A carbon brush, 25 × 32 mm and 50 long, is pressed on a generator's slip ring by a spring of up to 18 N, and this piece carries both; distances count outward from the ring's face, heights from its lower edge. It stands on a tinned brass bus ring whose top is at height 0 from 45 to 95, with two M6 threads at 70, 24 either side of the middle. On it sits a brush box, 35 long and 40 wide, open below, with four M4 threads in its underside on a 22 × 32.6 grid; the spring's guide ends at 101, at height 20, in a peg 8 wide, 7 high and 5 long that must latch and come out toward the slip ring. The ring runs within 1 mm of true in dry air with carbon dust, and 200 pieces are made a year.

The piece joins ring, box and spring, and one bent strip can do all three. I cut it by laser from 4 mm brass C260, bend it once and tin it to suit the bus ring.

The strip is 40 wide, like the box, and forms the floor on which the brush slides. It starts 3 from the slip ring, clear of its run-out. Four 4.5 holes take the box's screws from below. At 70 two ears widen it to 66 for the M6 screws.

At 101 it turns up to a height of 34, with an inner bend radius of 4. A window of 8.4 × 7.4 there takes the peg with 0.4 of play. The spring bends this upright by 18·18 = 324 N mm, only 3 MPa.

The part in OpenSCAD (millimetres):

```openscad
// Brush holder. The arm that carries a brush box, bent up behind the spring. The origin is on the slip ring's face; x points outward.

$fn = 96;
eps = 0.01;

CLEAR = [[4, 4.5], [5, 5.5], [6, 6.6], [8, 9], [10, 11], [12, 13.5], [16, 17.5]];
RING_R = 120;
BRUSH_H = 32;
BRUSH_PLAY = 0.2;
HOLDER_GAP = 3;
HOLDER_W = 40;
HOLDER_T = 4;
HOLDER_BRIDGE = 101;
HOLDER_BRIDGE_H = 34;
HOLDER_CORNER = 3;
HOLDER_SCREW_Y = 24;
HOLDER_EAR_W = 20;
HOLDER_EAR_SPAN = 66;
BRUSH_BOX_L = 35;
BRUSH_BOX_SCREWS = [22, 32.6];
BRUSH_BOX_R = RING_R + HOLDER_GAP + BRUSH_BOX_L / 2;
BRUSH_UP = HOLDER_T + (BRUSH_H + BRUSH_PLAY) / 2;
SPRING_GUIDE_T = 8;
SPRING_PEG = [5, 7];
SPRING_PEG_PLAY = 0.4;
PEG_HOLE = [SPRING_GUIDE_T + SPRING_PEG_PLAY, SPRING_PEG[1] + SPRING_PEG_PLAY];
BUS_R = 190;

module box_screws() {
    for (x = [-1, 1], y = [-1, 1])
        translate([x * BRUSH_BOX_SCREWS[0] / 2, y * BRUSH_BOX_SCREWS[1] / 2])
            children();
}

// The side view's block with its lower back corner rounded; over extends its front and top.
module side(inset, over = 0) {
    front = HOLDER_GAP - over;
    back = HOLDER_BRIDGE + HOLDER_T - inset;
    top = HOLDER_BRIDGE_H + over;
    r = 2 * HOLDER_T - inset;
    hull() {
        translate([back - r, inset + r]) circle(r);
        translate([front, inset]) square([back - r - front, top - inset]);
        translate([front, inset + r]) square([back - front, top - inset - r]);
    }
}

module screw_hole(size) {
    translate([0, 0, -eps])
        cylinder(d = lookup(size, CLEAR), h = HOLDER_T + 2 * eps);
}

module holder() {
    difference() {
        union() {
            rotate([90, 0, 0])
                linear_extrude(HOLDER_W, center = true)
                    difference() {
                        side(0);
                        side(HOLDER_T, eps);
                    }
            translate([BUS_R - RING_R, 0, 0])
                linear_extrude(HOLDER_T)
                    offset(r = HOLDER_CORNER)
                        square([HOLDER_EAR_W - 2 * HOLDER_CORNER, HOLDER_EAR_SPAN - 2 * HOLDER_CORNER], center = true);
        }
        for (y = [-1, 1])
            translate([BUS_R - RING_R, y * HOLDER_SCREW_Y, 0])
                screw_hole(6);
        translate([BRUSH_BOX_R - RING_R, 0, 0])
            box_screws()
                screw_hole(4);
        // the spring guide's peg latches here
        translate([HOLDER_BRIDGE, 0, BRUSH_UP])
            cube([3 * HOLDER_T, PEG_HOLE[0], PEG_HOLE[1]], center = true);
    }
}

holder();
```
